Dirt basket of a pool robot, without its door and handle. The owner lifts it out, opens the bottom door and rinses it. Datum: door hinge axis; x rearward, z up, mm.

- Hold 2 litres or more behind 180 µm mesh, 0.3 thick, on all sides but the door. As much open mesh as possible.
- Room: x −7.5 to 89; y ±118 behind x 7, ±130 ahead of it. The robot's lid slopes from z 205 at the front to 156 at the rear.
- Door: pins 3 × 14 on the datum axis, outer ends at y ±119.4. Its rim rises 9° rearward to x 70, then steeply to about z 44.
- Door latch: a springy tongue, 16 wide, lies on the rear wall, with a window 9 wide from z 60 to 66.
- Handle: feet at x 41, y ±52, z 175, screwed from inside with ST2.9.
- Full: 30 N on the handle.
- Chlorinated water; 20,000 a year.

Loose mesh would need frames and clips, and each edge could leak sand. So the frame is moulded over five mesh panels in one shot. They are held on the core, lie flush with the inside and leave no ledge for dirt. Polypropylene suits this: tough, and untroubled by chlorine.

Walls are 2.4 mm with 0.8° of draft. Bars 5 mm wide divide the windows, so the mesh has short spans. The box is 232 wide and 91 deep, 189 high at the front and 153 at the rear, which follows the lid above.

- The lower edge is cut to the door's rim with 0.3 mm play, which fine sand can still pass.
- Lugs at the front corners carry the door pins.
- A nose on the rear wall stands 2.65 mm out and catches the tongue's window. A guard on each side shields the tongue.
- Two 9 mm bosses take the handle, 15 N each, with wells inside for the screw heads. The roof bars that run fore and aft under them, at y ±51, are 4 mm thick from the front wall to the rear. They are 5 wide and 72 long, and clamped at both ends each takes 15 × 72 / 8 = 135 N mm. At the 2.4 of the walls that would be 28 MPa, or 37 without the 0.3 that the mesh takes, and polypropylene yields at about 30, which leaves nothing for a jerk. The 1.6 more, all of it outward, brings them down to 10 MPa, or 12 without the mesh.

CAD program (build123d, mm):

```python
"""Basket frame."""

import math
from build123d import *

DRAFT = 0.6
PLAY = 0.3
CLEAR = 3.3
SIDES = (-1, 1)
BASKET_X, BASKET_HALF, BASKET_TOP, BASKET_R, BASKET_WALL, BASKET_DRAFT = (-6, 85.2), 116, (189, 153), (6, 12), 2.4, 0.8
BASKET_BLEND, BAR, MESH_T, MESH_HOLE = 3, 5, 0.3, 10
HANDLE_X = 41
HANDLE_HALF = 52
HANDLE_SEAT = 175
HANDLE_BAR_Y, HANDLE_BAR_T = 51.25, 4  # middle and thickness of the roof bars that carry the handle
DOOR_SLOPE = 9
DOOR_KNEE = 70.5
DOOR_RISE = 30
DOOR_RAKE = 60
DOOR_PIN_D, DOOR_PIN_L, LUG_OUT = 3, 14, 3.4
TONGUE_HALF = 8
TONGUE_WINDOW = (60, 66)
TONGUE_GAP = 0.15
TONGUE_BITE = 2.5


def slope(angle):
    return math.tan(math.radians(angle))


def polar(r, angle):
    return r * math.cos(math.radians(angle)), r * math.sin(math.radians(angle))


def slab(x0, x1, y0, y1, z0, z1):
    return Solid.make_box(x1 - x0, y1 - y0, z1 - z0, Plane((x0, y0, z0)))


def outline(x0, x1, y0, y1, r, z, grow=0.0):
    """A rectangle with round corners at height z; r may be (front, rear)."""
    x0, x1, y0, y1 = x0 - grow, x1 + grow, y0 - grow, y1 + grow
    if not r:
        return Wire.make_polygon([(x0, y0, z), (x1, y0, z), (x1, y1, z), (x0, y1, z)])
    front, rear = (v + grow for v in (r if isinstance(r, tuple) else (r, r)))
    corners = [(x1 - rear, y0 + rear, rear), (x1 - rear, y1 - rear, rear), (x0 + front, y1 - front, front), (x0 + front, y0 + front, front)]
    arcs = [[Vector(x, y, z) + Vector(*polar(radius, 90 * k - 90 + a)) for a in (0, 45, 90)] for k, (x, y, radius) in enumerate(corners)]
    return Wire([edge for k, arc in enumerate(arcs) for edge in (Edge.make_three_point_arc(*arc), Edge.make_line(arc[2], arcs[(k + 1) % 4][0]))])


def drafted(x0, x1, y0, y1, z0, z1, r=0, draft=DRAFT, grow=0.0):
    """A block of these sizes at z0 that narrows toward z1; a negative draft widens it."""
    if not draft:
        return Solid.extrude(Face(outline(x0, x1, y0, y1, r, z0, grow)), (0, 0, z1 - z0))
    return Solid.make_loft([outline(x0, x1, y0, y1, r, z0, grow), outline(x0, x1, y0, y1, r, z1, grow - abs(z1 - z0) * slope(draft))], ruled=True)


def turned(at, way, profile):
    """A solid of revolution from (radius, distance along way)."""
    return Plane(at, z_dir=way) * Solid.revolve(Face(Wire.make_polygon([(r, 0, h) for r, h in profile])), 360, Axis.Z)


def peg(at, way, d, length, draft=DRAFT):
    """A round pin or hole, d across at its start, that narrows along way; a negative draft widens it."""
    return turned(at, way, [(0, 0), (d / 2, 0), (d / 2 - length * slope(draft), length), (0, length)])


def across(points, y0, y1):
    """A polygon of (x, z) drawn along y."""
    return Solid.extrude(Face(Wire.make_polygon([(x, y0, z) for x, z in points])), (0, y1 - y0, 0))


def drum(x, z, r, y0, y1):
    return Solid.make_cylinder(r, y1 - y0, Plane((x, y0, z), x_dir=(0, 0, -1), z_dir=(0, 1, 0)))


def paired(*shapes):
    """Features of the right side with their twins on the left."""
    return [*shapes, *(shape.mirror(Plane.XZ) for shape in shapes)]


DOWN = (0, 0, -1)
REARWARD = (1, 0, 0)
RIGHT = (0, 1, 0)
LEFT = (0, -1, 0)
FAR = 400
TOP_RAKE = math.degrees(math.atan2(BASKET_TOP[0] - BASKET_TOP[1], BASKET_X[1] - BASKET_X[0]))
DOOR_SHUT = Rot(0, -DOOR_SLOPE, 0)


def basket_top(x, inset=0.0):
    return BASKET_TOP[0] - (x - BASKET_X[0]) * slope(TOP_RAKE) - inset / math.cos(math.radians(TOP_RAKE))


def under_basket_top(inset=0.0):
    return across([(-20, -20), (100, -20), (100, basket_top(100, inset)), (-20, basket_top(-20, inset))], -FAR, FAR)


def basket_body(inset=0.0):
    walls = drafted(*BASKET_X, -BASKET_HALF, BASKET_HALF, -5, 200, BASKET_R, BASKET_DRAFT, 5 * slope(BASKET_DRAFT) - inset)
    return walls & under_basket_top(inset)


def rear_wall(z):
    return BASKET_X[1] - z * slope(BASKET_DRAFT)


def door_side(lift=0.0, half=FAR, rise=DOOR_RISE):
    """All that lies on the door's side of the rim of the basket, as the door lies flat."""
    knee = DOOR_KNEE - lift * slope(DOOR_RAKE / 2)
    return across([(-40, -60), (140, -60), (140, rise + lift), (knee + rise / slope(DOOR_RAKE), rise + lift), (knee, lift), (-40, lift)], -half, half)


def basket_windows():
    """The mesh windows of the front, rear, right side and top."""
    def columns(half, count):
        pitch = (2 * half + BAR) / count
        return [(k * pitch - half, (k + 1) * pitch - half - BAR) for k in range(count)]

    front = [slab(-20, 5, y0, y1, z0, z1) for y0, y1 in columns(104, 4) for z0, z1 in ((15, 92), (92 + BAR, 176))]
    rear = [slab(75, 100, y0, y1, 54, 142) - slab(70, 110, -TONGUE_HALF - 5, TONGUE_HALF + 5, 40, 88) for y0, y1 in columns(98, 4)]
    rows = [[(3, 18), (64, 26), (71, 41), (71, 69), (3, 69)], [(3, 69 + BAR), (71, 69 + BAR), (71, 119), (3, 119)], [(3, 119 + BAR), (71, 119 + BAR), (71, basket_top(71, 9)), (3, basket_top(3, 9))]]
    side = [across(row, 106, 130) for row in rows]
    top = [slab(x0, x1, y0, y1, 140, 200) for y0, y1 in columns(100, 4) for x0, x1 in ((6, HANDLE_X - 8), (HANDLE_X + 8, 73))]
    return front, rear, side, [window - under_basket_top(BASKET_WALL + 1) for window in top]


def door_pin_bore(d):
    return peg((0, BASKET_HALF + LUG_OUT, 0), LEFT, d, DOOR_PIN_L + 0.5, 0)


def knuckle_room():
    """The notch that the door turns in, and the hollows of the lugs."""
    half = BASKET_HALF + PLAY
    return [drum(0, 0, 3.9, -half, half), *paired(drafted(-3.2, 3.2, BASKET_HALF - 8, half, 0, 13.6))]


def handle_wells():
    return paired(turned((HANDLE_X, HANDLE_HALF, HANDLE_SEAT), DOWN, [(0, 0), (CLEAR / 2, 0), (CLEAR / 2, 3), (3, 3), (3.12, 14), (0, 14)]))


def mesh_panel(points, holes=()):
    """Woven 180 micron mesh, drawn as a plain sheet."""
    with BuildPart() as panel:
        with BuildSketch() as sheet:
            Polygon(*points, align=None)
            fillet(sheet.vertices(), 2)
            for hole in holes:
                with Locations(hole):
                    Circle(MESH_HOLE / 2, mode=Mode.SUBTRACT)
        extrude(amount=MESH_T)
    return panel.part


MESH_ALONG = lambda x: (x - BASKET_X[0]) / math.cos(math.radians(TOP_RAKE))
MESHES = {
    "front": [(-108, 10), (108, 10), (108, 180), (-108, 180)],
    "rear": [(-101, 50), (101, 50), (101, 145), (-101, 145)],
    "side": [(0.3, 15), (66, 22), (73, 37), (73, basket_top(73, 5)), (0.3, basket_top(0.3, 5))],
    "top": [(MESH_ALONG(2), -104), (MESH_ALONG(76), -104), (MESH_ALONG(76), 104), (MESH_ALONG(2), 104)],
}
TOP_MESH_HOLES = [(MESH_ALONG(HANDLE_X), side * HANDLE_HALF) for side in SIDES]


def make_front_mesh():
    return mesh_panel(MESHES["front"])


def make_rear_mesh():
    return mesh_panel(MESHES["rear"])


def make_side_mesh():
    return mesh_panel(MESHES["side"])


def make_top_mesh():
    return mesh_panel(MESHES["top"], TOP_MESH_HOLES)


def mesh_places():
    """Where the panels lie in the basket, flush with the inside of its walls: front, rear, left, right and top."""
    lean, inner, rake = slope(BASKET_DRAFT), BASKET_WALL - MESH_T, Vector(1, 0, -slope(TOP_RAKE))
    planes = [
        ((BASKET_X[0] + inner, 0, 0), RIGHT, (1, 0, -lean)),
        ((BASKET_X[1] - inner, 0, 0), LEFT, (-1, 0, -lean)),
        *(((0, side * (BASKET_HALF - inner) + MESH_T * (side < 0), 0), REARWARD, (0, -1, -side * lean)) for side in SIDES),
        ((BASKET_X[0], 0, basket_top(BASKET_X[0], inner)), rake, (rake.Z, 0, -1)),
    ]
    return [Plane(origin, x_dir=x_dir, z_dir=z_dir).location for origin, x_dir, z_dir in planes]


def meshes():
    panels = make_front_mesh(), make_rear_mesh(), make_side_mesh(), make_side_mesh(), make_top_mesh()
    return [place * panel for place, panel in zip(mesh_places(), panels)]


rear, bite = rear_wall(TONGUE_WINDOW[0]), TONGUE_GAP + TONGUE_BITE
front, back, side, top = basket_windows()
with BuildPart() as frame:
    add(basket_body())
    fillet(frame.faces().sort_by(Axis.Z)[-1].edges(), BASKET_BLEND)
    add([basket_body(BASKET_WALL), DOOR_SHUT * door_side(PLAY)], mode=Mode.SUBTRACT)
    add([*front, *back, *paired(*side), *top], mode=Mode.SUBTRACT)
    # lugs for the pins of the door
    outer = BASKET_HALF + LUG_OUT
    add(paired(drafted(-5.5, 5.5, BASKET_HALF - 4.6, outer, 0, 16, 1) - DOOR_SHUT * door_side(PLAY, BASKET_HALF + PLAY) - basket_body(BASKET_WALL)))
    add(paired(drum(0, 0, 4.5, BASKET_HALF + PLAY, outer - 0.1) & slab(-9, 9, 0, FAR, -9, 2)))
    add([*paired(door_pin_bore(DOOR_PIN_D + 0.3)), *knuckle_room()], mode=Mode.SUBTRACT)
    # nose for the tongue, between two guards
    add(across([(rear - 1, TONGUE_WINDOW[0] + PLAY), (rear + bite, TONGUE_WINDOW[1] - 1.5), (rear + bite, TONGUE_WINDOW[1] - 0.3), (rear - 1, TONGUE_WINDOW[1] - 0.2)], -4, 4))
    add(paired(across([(rear - 1, 48), (rear + 2.8, 54), (rear + 2.8, 72), (rear - 1.4, 86)], TONGUE_HALF + 1, TONGUE_HALF + 3)))
    # the roof bars under the handle are raised, from the front wall to the rear
    raised = BASKET_WALL - HANDLE_BAR_T
    add(paired(across([(x, basket_top(x, inset)) for x, inset in ((-1, 1), (82, 1), (82, raised), (-1, raised))], HANDLE_BAR_Y - BAR / 2, HANDLE_BAR_Y + BAR / 2)))
    # seats for the handle
    add(paired(peg((HANDLE_X, HANDLE_HALF, HANDLE_SEAT), DOWN, 9, HANDLE_SEAT - basket_top(HANDLE_X + 5), -DRAFT) - basket_body(BASKET_WALL)))
    add(handle_wells(), mode=Mode.SUBTRACT)
    # the mesh lies on the core of the mould, and the bars are moulded over it
    add(meshes(), mode=Mode.SUBTRACT)

result = frame.part
```
